The rotor of our 7.5 kW two-pole motor needs its conducting cage: bars through the laminated core, joined at both ends. It runs at about 2,860 rpm in a field turning at 3,000.

The core is 180 mm long and 85.1 mm across. It has 18 closed slots between radii of 26 and 41.6 mm, each of 82 mm², skewed by 15° over the length. The cage fills them.

The finished rotor is passed endways through a stator bore of 86 mm. The shaft is 45 mm thick in front of the core and 36 mm behind it. Bearing housings begin 40 mm in front of the core and 31 mm behind it. The rotor is balanced by removing metal from the cage's ends.

Our works can pour metal into a core but can't inject it under pressure. We need 5,000 a year.

Pure aluminium conducts better, but it fills long, narrow slots poorly when only gravity drives it. A356 flows well and has about 40% of copper's conductivity, so the cage makes up for it with section. It is cast straight into the core in a gravity die.

The 18 bars take the full 82 mm² of their slots. With two poles, an end ring carries 1 / (2 sin 10°) = 2.9 times the current of a bar. I give each ring about 420 mm², five times a bar's section, so the current is less dense there than in the bars. At full load the cage loses 7,500 × 140 / 2,860 = 370 W.

Each ring is 84 mm across, which leaves 1 mm all round in the stator bore. Its 47 mm bore clears the thicker part of the shaft by 1 mm. It is 24 mm deep, so 7 mm remains to the rear bearing housing. Both faces taper slightly to leave the die, and the solid ends give metal to drill for balancing.

The part in build123d (millimetres):

```python
"""Rotor cage."""

from functools import cache
from build123d import *

STACK_L = 180
BARS = 18
BAR_ROOT_R = 26
SKEW = 15
END_RING_R, END_RING_BORE_R, END_RING_H = 42, 23.5, 24


def outline(*corners):
    """A polygon; a third number rounds that corner."""
    with BuildSketch() as sketch:
        with BuildLine():
            Polyline(*[c[:2] for c in corners], close=True)
        make_face()
        for u, v, radius in (c for c in corners if len(c) == 3):
            fillet(sketch.vertices().sort_by_distance((u, v, 0))[0], radius)
    return sketch.sketch


def revolved(*corners):
    """The solid of an outline of (radius, z) about z."""
    with BuildPart() as part:
        with BuildSketch(Plane.XZ):
            add(outline(*corners))
        revolve(axis=Axis.Z)
    return part.part


@cache
def rotor_bars():
    slot = outline((BAR_ROOT_R, -1.45), (39, -3.75), (41.6, -1.75), (41.6, 1.75), (39, 3.75), (BAR_ROOT_R, 1.45)).wire()
    bar = Solid.make_loft([Pos(0, 0, STACK_L * k / 2) * Rot(0, 0, SKEW * k / 2) * slot for k in range(3)])
    return [Rot(0, 0, 360 * k / BARS) * bar for k in range(BARS)]


def end_rings():
    """420 mm2 each; the rotor is balanced by drilling them."""
    end = revolved((END_RING_BORE_R, 0), (END_RING_R, 0), (END_RING_R - 0.9, -END_RING_H, 1.5), (END_RING_BORE_R + 0.9, -END_RING_H, 1.5))
    return end, end.mirror(Plane.XY.offset(STACK_L / 2))


with BuildPart() as cage:
    add([*end_rings(), *rotor_bars()])

result = cage.part
```
